- Front cover of a robot's right forearm, turning with it round the elbow drive.
- Datum: arm's centre line at elbow height; x outward, y forward, z down.
- Elbow axis: along x at y = 18, z = 0; it folds 125 degrees.
- Upper arm's cover: its underside slopes from y = −15, z = −32.5 to y = 35, z = −41.6, and the folded forearm comes up to it.
- Elbow drive, fixed to the upper arm: 60 mm across from x = −28 to 19, then a 63 mm ring to 25.5. Its 50 mm cap reaches x = −37, and a cable leaves there.
- Drive's mount: a leg that comes down from the upper arm behind the drive, from x = −2 to 25.5, with its front at y = −16.2.
- Forearm frame: flat face at x = 32, with M3 threads at y = 16, z = 47 and 67.
- Rear cover: meets this one at y = 9, with a screw post at x = −34, z = 40.
- Inside, a 55 mm drive flange surrounds the centre line at z = 83.
- The turning wrist starts at z = 90.
- Knocks only, indoors; 50 a year.

The elbow drive belongs to the upper arm, so this cover has to turn round it without touching. Between x = −31.2 and 29 it would meet the drive's mount, and there it stops 9 mm above the elbow's axis. The edges of this slot lie over 3 mm outside the drive's widest parts.

On each side of the slot a rounded cheek rises over the drive's end. The inner cheek's wall stands 4 mm beyond the cap, which leaves room for the cable.

I print it in PA12 with a 2.4 mm wall and paint it, since 50 a year do not pay for a mould. In front, the wall passes about 1 mm from the drive's ring. The lower edge ends at z = 88.5, 1.5 mm before the turning wrist.

Folded to 125 degrees, the front wall comes up to the upper arm's cover, which lies 37.9 mm from the elbow's axis. The front therefore draws in to y = 49 at z = 20 and y = 40 at z = 40. It then reaches 36.7 mm towards that cover, which leaves about 1.2 mm. If it stood 1 mm further out there, only about 0.1 mm would be left. Print scatter and paint take up more than that, so the two would rub.

Two posts reach in to the frame's flat face and take M3 screws from outside. On the inner side, where there is no frame, one screw from the front draws this cover to the rear one, and a 6 mm spigot lines them up.

CAD program (CadQuery, mm):

```python
"""Right forearm front.

Drawn as the left one, from the shoulder, 245 mm above the brief's datum: x outward, y backward, z up. The last line mirrors it, so that in the result x points inward.
"""

import math
import cadquery as cq

ELBOW = 245
WRIST = 485
ELBOW_Y = -18  # the elbow's axis lies before the arm's line, so that the forearm folds up under a full biceps
WALL = 2.4

FOREARM_PARTING = -9
# rows run up z: z, x0, x1, y0, y1, power of the front's curve
FOREARM_ROWS = [
    (-333.5, -34, 38, -32, 33, 2.7),
    (-305, -39, 40.5, -35, 35, 3),
    (-285, -41.5, 41.3, -40, 35, 3.6),
    (-265, -43.3, 41.5, -49, 35, 5),
    (-250, -43.5, 41.3, -53.5, 35, 6),
    (-232, -43.5, 41, -53.5, 35, 6),
    (-210, -43.5, 41, -53.5, 35, 6),
]  # at -265 and -285 its front draws in, to clear the upper arm's cover at full fold
ELBOW_CHEEKS, CHEEK_FEET = ((-44.7, 61, 8), (42.5, 54, 12)), ((-80, -246), (60, -252))  # the two cheeks over the drum's ends: x of the side, diameter, radius of the edge; y, z to which they slope
ELBOW_SLOT, FOREARM_LIP = (-31.2, 29), -236  # between the cheeks; the shell's top edge there, in front
FOREARM_LEG = 32
FOREARM_SCREWS = [(FOREARM_PARTING - 7, z) for z in (-292, -312)]
FOREARM_JOINS = [(-34, -285)]
POST = 8
POST_BORE = 6
POST_FLOOR = 2


def section(z, x0, x1, y0, power, parting):
    """The front half's outline across Z at z: x0 to x1 wide at the parting, y0 at its foremost. power: 2 an ellipse, 3 full, 6 nearly square."""
    x, half, deep = (x0 + x1) / 2, (x1 - x0) / 2, y0 - parting
    turns = [k * math.pi / 400 for k in range(401)]
    rise = [abs(math.sin(t)) ** (2 / power) if 0 < k < 400 else 0 for k, t in enumerate(turns)]
    fine = [(x + half * math.copysign(abs(math.cos(t)) ** (2 / power), math.cos(t)), parting + deep * r, z) for t, r in zip(turns, rise)]
    run = [0]
    for a, b in zip(fine, fine[1:]):
        run.append(run[-1] + math.dist(a, b))
    points = [cq.Vector(*fine[0])]
    for k in range(1, 12):
        s = run[-1] * k / 12
        i = sum(r <= s for r in run) - 1
        a, b = cq.Vector(*fine[i]), cq.Vector(*fine[i + 1])
        points.append(a + (b - a) * ((s - run[i]) / (run[i + 1] - run[i])))
    points.append(cq.Vector(*fine[-1]))
    ways = [cq.Vector(0, way * math.copysign(run[-1] / 12, deep), 0) for way in (1, -1)]
    curve = cq.Edge.makeSpline(points, tangents=ways, parameters=list(range(13)), scale=False)
    return cq.Wire.assembleEdges([curve, cq.Edge.makeLine(points[-1], points[0])])


def even(rows, count=12):
    """Rows at even steps, on curves that pass through the given ones and never overshoot them."""
    steps = [math.hypot(b[0] - a[0], max(abs(v - u) for u, v in zip(a[1:5], b[1:5]))) for a, b in zip(rows, rows[1:])]
    rates = [[(v - u) / h for u, v in zip(a, b)] for a, b, h in zip(rows, rows[1:], steps)]
    slopes = [rates[0], *([2 * p * q / (p + q) if p * q > 0 else 0 for p, q in zip(a, b)] for a, b in zip(rates, rates[1:])), rates[-1]]
    out = []
    for i in range(count):
        s, k = i * sum(steps) / (count - 1), 0
        while k < len(steps) - 1 and s > steps[k]:
            s, k = s - steps[k], k + 1
        t, h = s / steps[k], steps[k]
        out.append([(1 + 2 * t) * (1 - t) ** 2 * a + t * (1 - t) ** 2 * h * p + t * t * (3 - 2 * t) * b + t * t * (t - 1) * h * q
                    for a, b, p, q in zip(rows[k], rows[k + 1], slopes[k], slopes[k + 1])])
    return out


def sunk(rows, depth):
    """The rows of the surface that lies depth under the skin. It runs past the open ends."""
    out = []
    for k, row in enumerate(rows):
        a, b = rows[max(k - 1, 0)], rows[min(k + 1, len(rows) - 1)]
        slopes = [(b[i] - a[i]) / (b[0] - a[0]) * (1 if i % 2 else -1) for i in range(1, 5)]
        lean = sum(slopes) / 4
        shift = -depth * lean / math.hypot(1, lean) * (lean ** 2 / (1 + lean ** 2)) if 0 < k < len(rows) - 1 else 0
        out.append([row[0] + shift, *(row[i] + (depth * math.hypot(1, s) + s * shift) * (1 if i % 2 else -1) for i, s in zip(range(1, 5), slopes)), row[5]])
    out[0][0] = rows[0][0] - 0.1 * depth
    out[-1][0] = rows[-1][0] + 0.1 * depth
    return out


def body(depth=0.0):
    """The front half of a smooth solid through the rows, or the one that lies depth under it. An inner half reaches past the parting."""
    rows = even(FOREARM_ROWS)
    if depth:
        rows = sunk(rows, depth)
    parting = FOREARM_PARTING + 0.2 * depth
    wires = [section(z, x0, x1, y0, power, parting) for z, x0, x1, y0, _, power in rows]
    return cq.Workplane(obj=cq.Solid.makeLoft(wires))


def tangent(point, disc, side):
    """Where a line from point touches the disc (u, v, d): on its left (1) or right (-1), seen from the point."""
    du, dv = point[0] - disc[0], point[1] - disc[1]
    angle = math.atan2(dv, du) - side * math.acos(disc[2] / 2 / math.hypot(du, dv))
    return disc[0] + disc[2] / 2 * math.cos(angle), disc[1] + disc[2] / 2 * math.sin(angle)


FAR = 260  # past every shell
TAPPING, JOIN_SPIGOT = 2.9, (6, 1.2)  # the screw that joins two halves; the spigot that lines them up
JOIN_PLAY = 0.3


def pins_x(start, spots, d):
    """Cylinders from x = start outward, at spots (y, z)."""
    return cq.Workplane("YZ", origin=(start, 0, 0)).pushPoints(spots).circle(d / 2).extrude(FAR)


def pins_y(start, spots, d, length=FAR):
    """Cylinders from y = start forward, at spots (x, z)."""
    return cq.Workplane("XZ", origin=(0, start, 0)).pushPoints(spots).circle(d / 2).extrude(length)


def elbow_cheeks(depth):
    """What the forearm's top is rounded to: a cheek over each end of the drum, or the room that lies depth inside them."""
    front, rear = ((y, z - 1.1 * depth) for y, z in CHEEK_FEET)
    cheeks = []
    for x, d, radius in ELBOW_CHEEKS:
        disc = (ELBOW_Y, -ELBOW, d - 2 * depth)
        start, end = tangent(front, disc, 1), tangent(rear, disc, -1)
        cheeks.append(
            cq.Workplane("YZ")
            .moveTo(*start)
            .lineTo(*front)
            .lineTo(front[0], -WRIST)
            .lineTo(rear[0], -WRIST)
            .lineTo(*rear)
            .lineTo(*end)
            .threePointArc((ELBOW_Y, -ELBOW + disc[2] / 2), start)
            .close()
            .extrude(x - math.copysign(depth, x))
            .faces(">X" if x > 0 else "<X")
            .edges()
            .fillet(radius - depth)
        )
    return cheeks[0].union(cheeks[1])


def make_left_forearm_front():
    # the room inside, with the screw posts left standing in it
    room = (
        body(WALL)
        .intersect(elbow_cheeks(WALL))
        .cut(pins_y(FOREARM_PARTING + 1, FOREARM_JOINS, POST))
        .cut(pins_x(FOREARM_LEG, FOREARM_SCREWS, POST))
    )
    slot = (
        cq.Workplane("XY")
        .box(ELBOW_SLOT[1] - ELBOW_SLOT[0], 2 * FAR, -FOREARM_LIP, centered=False)
        .edges("|Y")
        .fillet(2)
        .translate((ELBOW_SLOT[0], -FAR, FOREARM_LIP))
    )
    shell = body().intersect(elbow_cheeks(0)).cut(room).cut(slot)

    # screws into the leg
    shell = shell.cut(pins_x(FOREARM_LEG, FOREARM_SCREWS, 3 + 0.4))
    shell = shell.cut(pins_x(FOREARM_LEG + POST_FLOOR, FOREARM_SCREWS, POST_BORE))

    # the post enters the other shell's with a spigot, and a tapping screw draws the pair together
    d, high = JOIN_SPIGOT
    shell = shell.union(pins_y(FOREARM_PARTING + high, FOREARM_JOINS, d, high))
    shell = shell.cut(pins_y(FOREARM_PARTING + high, FOREARM_JOINS, TAPPING + JOIN_PLAY, high + POST_FLOOR))
    return shell.cut(pins_y(FOREARM_PARTING - POST_FLOOR, FOREARM_JOINS, POST_BORE))


result = make_left_forearm_front().mirror("YZ")
```
